This hollow piston rod links a ball nut's carrier to the fork at the top of a platform leg, with the screw and its Ø49.6 tip guide running inside it. Measured up from its seat in the carrier, the carrier has an M70 × 2 thread from 5 to 26 mm, a plain bore to 36 mm and a cone-point set screw at 30 mm; the fork's shim lies at 855 mm and its M52 × 2 spigot reaches 39 mm down, with a groove for a locking screw in the top 11 mm; a 70 mm bush and rod seal slide outside, and the seal never comes below 81 mm. It takes 56 kN of push in a leg up to 2,055 mm long, in dusty air, at 180 a year; the shop's lathes take 750 mm.

At 855 mm the rod is too long for the lathe, so I start from S355 piston rod tube, sold ground to Ø70 and honed to 50 mm. It is cut to length, threaded with die head and tap, and hard-chromed against wear and dust.

The outside thread is 27 mm long and the inside one 45 mm deep. The outside thread's root is the weakest section: 56 kN / 1,620 mm² = 35 MPa. Buckling is remote too, at 428 kN even if the rod ran the leg's whole length.

Two 10 mm cross holes, 43 mm up, take a pin spanner and let air in and out of the rod. They sit just above the carrier and below the seal's lowest point, so they never cut its lip.

An M6 hole 7 mm from the top locks the fork. A shallow dimple at 30 mm, spotted once the thread is tight, receives the carrier's set screw.

The model, in OpenSCAD:

```openscad
// Rod, as it lies in the parked leg: z runs up from the leg's lower pin, and the rod's seat in the carrier is at z = 420.

$fn = 180;
eps = 0.01;

TUBE_D = 125;
CARRIER_TOP = 456;
ROD_D = 70;
ROD_BORE = 50;
ROD_Z = 420;
ROD_TOP = 1275;
FORK_THREAD = 52;
ROD_TAP_L = 45;
SPANNER_Z = CARRIER_TOP + 7;  // a pin spanner holds the rod by these holes, which also vent it and never reach the seal
SPANNER_D = 10;
CARRIER_SET_Z = CARRIER_TOP - 6;
ROD_SET_Z = ROD_TOP - 7;
DIMPLE_D = 5;  // spotted through the carrier once the thread is tight
DIMPLE_L = 0.2;
ROD_CHAMFER = 1.5;

ROD_OUTSIDE = [
    [ROD_D / 2 - ROD_CHAMFER, ROD_Z],
    [ROD_D / 2, ROD_Z + ROD_CHAMFER],
    [ROD_D / 2, ROD_TOP - ROD_CHAMFER],
    [ROD_D / 2 - ROD_CHAMFER, ROD_TOP]
];
// from the top down, to close the outline
ROD_INSIDE = [
    [FORK_THREAD / 2, ROD_TOP],
    [FORK_THREAD / 2, ROD_TOP - ROD_TAP_L],
    [ROD_BORE / 2, ROD_TOP - ROD_TAP_L],
    [ROD_BORE / 2, ROD_Z]
];

// A place on a round wall: z points out of it.
module radial(angle, z, r = TUBE_D / 2) {
    rotate([0, 0, angle])
        translate([r, 0, z])
            rotate([0, 90, 0])
                children();
}

module hole(d, depth) {
    translate([0, 0, -depth])
        cylinder(d = d, h = depth + eps);
}

module blind_hole(d, depth) {
    rotate_extrude()
        polygon([
            [0, -depth - d / 2 / tan(59)],
            [d / 2, -depth],
            [d / 2, eps],
            [0, eps]
        ]);
}

module rod() {
    difference() {
        rotate_extrude()
            polygon(concat(ROD_OUTSIDE, ROD_INSIDE));

        radial(90, ROD_SET_Z)
            hole(6, TUBE_D / 2);

        for (a = [90, 270])
            radial(a, SPANNER_Z, ROD_D / 2)
                hole(SPANNER_D, ROD_D / 3);

        radial(180, CARRIER_SET_Z, ROD_D / 2)
            blind_hole(DIMPLE_D, DIMPLE_L);
    }
}

rod();
```
